- Lies in the bottom of a motor tube; locates both magnets, sets the brush angle and guards the brush leads.
- Datum: centre of the tube; x to the rear, y up, z along the axis to the brush end.
- Tube: bore 61.8, ends at z = ±38.5; 4.1 mm holes at the bottom, z = ±8.5.
- Magnets: 130° arcs, radii 23.5 to 30.86, z = ±23. The lower gap is centred 12° forward of straight down.
- Brush housing: spigot from z = 35.5, with a 5.7 mm notch at x = -11.
- M4 screw tips at the bottom, z = -17, 0 and 17. Lead bushing at z = 30, 10 mm across.
- Sleeved tie rod, 4.9 mm across, at (-5.5, -25.8).
- Coil ends turn at radius 20 beyond z = 23.
- A baffle rests on the magnets' far ends, at z = -23.
- Warm air, mains leads; 20,000 a year.

One moulding does three jobs here, so nothing needs adjusting on the line. It is flame-retardant PA6-GF30, because it touches mains leads in warm air, and comes from a two-plate mould.

- Two 4 mm pegs fix it in the tube. Its body fills 49.8° of the 50° gap, so the magnets' edges bear on it.
- Ears at z = 23 stop the magnets endways.
- A 5.5 mm key enters the housing's notch. Play of 0.1 mm a side at radius 30.9 is 0.2° of brush angle.
- The middle is hollowed to radius 29.3, which clears the sleeved rod by 0.45 mm and lets air past.
- A hood over the bushing comes in to 24.1 mm from the axis. It clears the coils by 4 mm and keeps the leads off them.
- The plain end stops at z = -22.2, so a gate mark there can't lift the baffle.

The model, in OpenSCAD:

```openscad
// Magnet spacer. Lies in the bottom of the tube. The magnets bear on its edges and ears, its key times the brushes, and its hood keeps the leads off the armature.

$fn = 96;

MOUNT_X = 17;
LEAD_X = 30;
TUBE_EARTH_X = 0;
CLOCK = 12;
TUBE_END = 38.5;
TUBE_BORE = 61.8;
SPIGOT_L = 3;
GATE_SINK = 0.8;
// radii of the magnet spacer
SPACER_R = TUBE_BORE / 2 - 0.05;
SPACER_FLOOR = 29.3;
SPACER_RIB = 26.5;
// its pegs in the tube and its key in the brush end's spigot
SPACER_PEGS = [-8.5, 8.5];
SPACER_PEG_D = 4;
KEY_X = -11;
KEY_W = 5.5;
MAGNET_L = 46;
MAGNET_ARC = 130;
SPACER_START = GATE_SINK - MAGNET_L / 2; // the magnet spacer's gated end stands back from the baffle

gap = 180 - MAGNET_ARC - 0.2;
ears = MAGNET_L / 2;
end = TUBE_END - SPIGOT_L - 0.2;
eps = 0.01;

module ring(inner, outer) {
    difference() {
        circle(outer, $fn = 360);
        circle(inner, $fn = 360);
    }
}

// Part of a ring about z, with its middle at the bottom of the tube, turned by CLOCK.
module sector(inner, outer, arc) {
    reach = 2 * outer;
    intersection() {
        ring(inner, outer);
        rotate(-90 - CLOCK)
            polygon([
                [0, 0],
                reach * [cos(arc / 2), -sin(arc / 2)],
                reach * [cos(arc / 2), sin(arc / 2)]
            ]);
    }
}

// The room round the lead bushing, up to the hood, and round the tips of the tube's screws.
module spacer_windows() {
    y = -TUBE_BORE / 2 - 1;
    depth = 6.5;
    inset = depth * tan(2);

    // lead
    translate([0, y, LEAD_X + 0.5])
        rotate([-90, 0, 0])
            hull()
                for (x = [-5, 5], z = [-5.5, 5.5])
                    translate([x, z, 0])
                        cylinder(h = depth, r1 = 0.5, r2 = 0.5 - inset);

    // screws
    for (z = [-MOUNT_X, TUBE_EARTH_X, MOUNT_X])
        translate([0, y, z])
            rotate([-90, 0, 0])
                cylinder(h = depth, r1 = 2.6, r2 = 2.6 - inset);
}

// channel for the tie rod and the cooling air
module channel() {
    intersection() {
        polygon([[-14.7, -SPACER_R], [4.6, -SPACER_R], [5.1, 0], [-15.2, 0]]);
        circle(SPACER_FLOOR, $fn = 360);
    }
}

module spacer() {
    translate([0, 0, SPACER_START])
        linear_extrude(ears - SPACER_START + eps)
            difference() {
                sector(SPACER_RIB, SPACER_R, gap);
                channel();
            }
    translate([0, 0, ears])
        linear_extrude(1.5)
            difference() {
                sector(SPACER_RIB, SPACER_R, gap + 10);
                channel();
            }
    translate([0, 0, ears])
        linear_extrude(end - ears)
            sector(SPACER_FLOOR, SPACER_R, gap + 10);
}

module key() {
    translate([0, 0, end - eps])
        linear_extrude(SPIGOT_L - 0.2 + eps)
            intersection() {
                ring(SPACER_FLOOR, SPACER_R);
                translate([KEY_X, -SPACER_R])
                    square([KEY_W, 12], center = true);
            }
}

module hood() {
    width = 9.5;
    length = end - ears - 0.4;
    height = 5.7;
    inset = height * tan(1);
    translate([-2.5 + width / 2, -SPACER_FLOOR - 0.5, ears + 0.2 + length / 2])
        rotate([-90, 0, 0])
            linear_extrude(height, scale = [1 - 2 * inset / width, 1 - 2 * inset / length])
                square([width, length], center = true);
}

module pegs() {
    for (z = SPACER_PEGS)
        translate([0, -SPACER_FLOOR - 0.5, z])
            rotate([90, 0, 0])
                cylinder(h = 4, r1 = SPACER_PEG_D / 2, r2 = SPACER_PEG_D / 2 - 4 * tan(0.5));
}

difference() {
    union() {
        spacer();
        key();
        hood();
        pegs();
    }
    spacer_windows();
}
```
